Tooling bolts to this moving part of a semi-enclosed slide, while a fixed cover passes through it from end to end. Datum: bed z = 0, centreline y = 0, motor-side end x = 0. Sizes in mm.

- Carried by a saddle 89 wide, top at z = 76, from x = 15.5 to 175: M8 threads at y = ±31, x = 26.5, 94.5 and 162.5; dowels 4 across at (68, 37) and (137.5, -37), standing out 7.5. In front of it a nut's flange, 58 wide, rises to z = 72.
- Frame below: lips from y = 46.5 to 55 each side, tops at z = 79; shoulders at z = 60 out to y = 74.
- Cover: underside z = 92.5, top z = 104.5; skirts from y = 64.3 to 66.5 each side, down to z = 74.5.
- Tooling: M6 screws, on a flat face above the cover; 980 N down, 2,400 N along x.
- A small sensor flag, two M4 screws, on one side.
- Limits: 185 wide, z = 125.
- Chips fall from above; 1,000 a year.

Lips, skirts and shoulders all run along the travel, so one constant section can thread between them. It is extruded in 6063-T6, 175 mm long; only the belly and wing tops are milled for flatness.

The deck passes under the cover at z = 90 with 2.5 mm of air. Wings 14 mm thick rise outside the skirts to z = 112.5, 8 mm above the cover, and carry eight M6 threads in two rows 153 mm apart. The skirts run in grooves 6.5 mm wide, with 1.5 mm below them. Slots underneath clear the frame's lips by 1.5 mm each side and 3 mm above, and a notch in the middle leaves 10 mm over the nut's flange.

Over the slots the deck is only 8 mm thick. Half the payload, 490 N, acts 32 mm outside the saddle's edge: 15.7 N m on 175 x 8 mm is about 8 MPa.

The M8 heads are sunk, since the cover passes close above them. One wing has two M4 threads, 15 mm apart, for the flag.

The part in build123d (millimetres):

```python
"""Table."""

from build123d import *

PITCH = {3: 0.5, 4: 0.7, 5: 0.8, 6: 1, 8: 1.25}  # ISO metric coarse
CLEAR = {4: 4.5, 5: 5.5, 6: 6.6, 8: 9}
COUNTERBORE = {4: (8, 4.3), 5: (10, 5.3), 8: (14, 8.3)}  # diameter, depth for ISO 4762 heads
DOWEL_D = 4
DOWEL_HOLE = 8.5
DOWEL_DRILLED = 9.2
SLIP = 0.03
REAM_STOCK = 0.2
LIP_Z = 79
LIP_IN = 46.5
LIP_OUT = 55
TABLE_L = 175
TABLE_W = 167
WING_IN, WING_TOP, WING_UNDER = 69.5, 112.5, 63
DECK_HALF, DECK_Z, GROOVE_Z, BELLY_Z = 63, 90, 73, 76
LIP_PLAY, LIP_HEADROOM = 1.5, 3
NOTCH_Z, NOTCH_TOP, NOTCH_FOOT = 82, 18, 24  # over the nut's flange
LOAD_Y, LOAD_PITCH, LOAD_TAP = (TABLE_W / 2 + WING_IN) / 2, 48, 16  # M6, their depth
FLAG_Z, FLAG_PITCH, FLAG_TAP = 88, 15, 8  # M4 in the near wing for a sensor flag, their depth
DECK_SCREW_X = 94.5
DECK_SCREW_Y = 31
DECK_SCREW_PITCH = 68
SADDLE_SET = 15.5
BLOCK_XS = (52.5, 122)
SADDLE_DOWELS = [(BLOCK_XS[0], 37), (BLOCK_XS[1], -37)]
SIDES = (-1, 1)
DOWN = (Align.CENTER, Align.CENTER, Align.MAX)
TABLE_DECK_HOLES = [(DECK_SCREW_X + k * DECK_SCREW_PITCH, side * DECK_SCREW_Y) for side in SIDES for k in (-1, 0, 1)]
TABLE_DOWELS = [(SADDLE_SET + x, y) for x, y in SADDLE_DOWELS]
LOAD_HOLES = [(TABLE_L / 2 + (k - 1.5) * LOAD_PITCH, side * LOAD_Y) for side in SIDES for k in range(4)]
FLAG_XS = [TABLE_L / 2 + end * FLAG_PITCH / 2 for end in SIDES]


def facing(point, way):
    """The place at a point whose z axis points the given way."""
    return Location(Plane(origin=point, z_dir=way))


def level_face(z, way, spots):
    return Locations(*[facing((x, y, z), (0, 0, way)) for x, y in spots])


def drilled(d, depth):
    Cylinder(d / 2, depth, align=DOWN, mode=Mode.SUBTRACT)


def tapped(d, depth):
    """A blind thread, drilled three pitches deeper."""
    drilled(d, depth)
    drilled(d - PITCH[d], depth + 3 * PITCH[d])


def reamed(fit):
    drilled(DOWEL_D + fit, DOWEL_HOLE)
    drilled(DOWEL_D - REAM_STOCK, DOWEL_DRILLED)


def counterbored(d):
    CounterBoreHole(CLEAR[d] / 2, COUNTERBORE[d][0] / 2, COUNTERBORE[d][1])


def mirrored(half):
    return [*half, *((-y, *rest) for y, *rest in reversed(half))]


def symmetric(half):
    """A section from its right half, listed from the bottom up; a third number rounds that corner."""
    corners = mirrored(half)
    with BuildSketch() as section:
        Polygon(*[(y, z) for y, z, *_ in corners], align=None)
        for y, z, *radius in corners:
            if radius:
                fillet(section.vertices().sort_by_distance((y, z, 0))[0], radius[0])
    return section.sketch


def table_section(stock=0):
    """The extruded table: it wraps round the lips of the base, and the cover's skirts run in its grooves. Stock is left on belly and wing tops."""
    slot_in, slot_out, slot_z = LIP_IN - LIP_PLAY, LIP_OUT + LIP_PLAY, LIP_Z + LIP_HEADROOM
    return symmetric([
        (NOTCH_TOP, NOTCH_Z, 3), (NOTCH_FOOT, BELLY_Z), *([(NOTCH_FOOT, BELLY_Z - stock)] if stock else []), (slot_in, BELLY_Z - stock),
        (slot_in, slot_z, 1), (slot_out, slot_z, 1), (slot_out, WING_UNDER, 0.7), (TABLE_W / 2, WING_UNDER, 4.5),
        (TABLE_W / 2, WING_TOP + stock), (WING_IN, WING_TOP + stock), (WING_IN, GROOVE_Z, 1.5), (DECK_HALF, GROOVE_Z, 1.5), (DECK_HALF, DECK_Z, 0.7)])


with BuildPart() as table:
    extrude(Plane.YZ * table_section(), amount=TABLE_L, dir=(1, 0, 0))
    with level_face(DECK_Z, 1, TABLE_DECK_HOLES):
        counterbored(8)
    with level_face(BELLY_Z, -1, TABLE_DOWELS):
        reamed(SLIP)
    with level_face(WING_TOP, 1, LOAD_HOLES):
        tapped(6, LOAD_TAP)
    with Locations(*[facing((x, -TABLE_W / 2, FLAG_Z), (0, -1, 0)) for x in FLAG_XS]):
        tapped(4, FLAG_TAP)

result = table.part
```
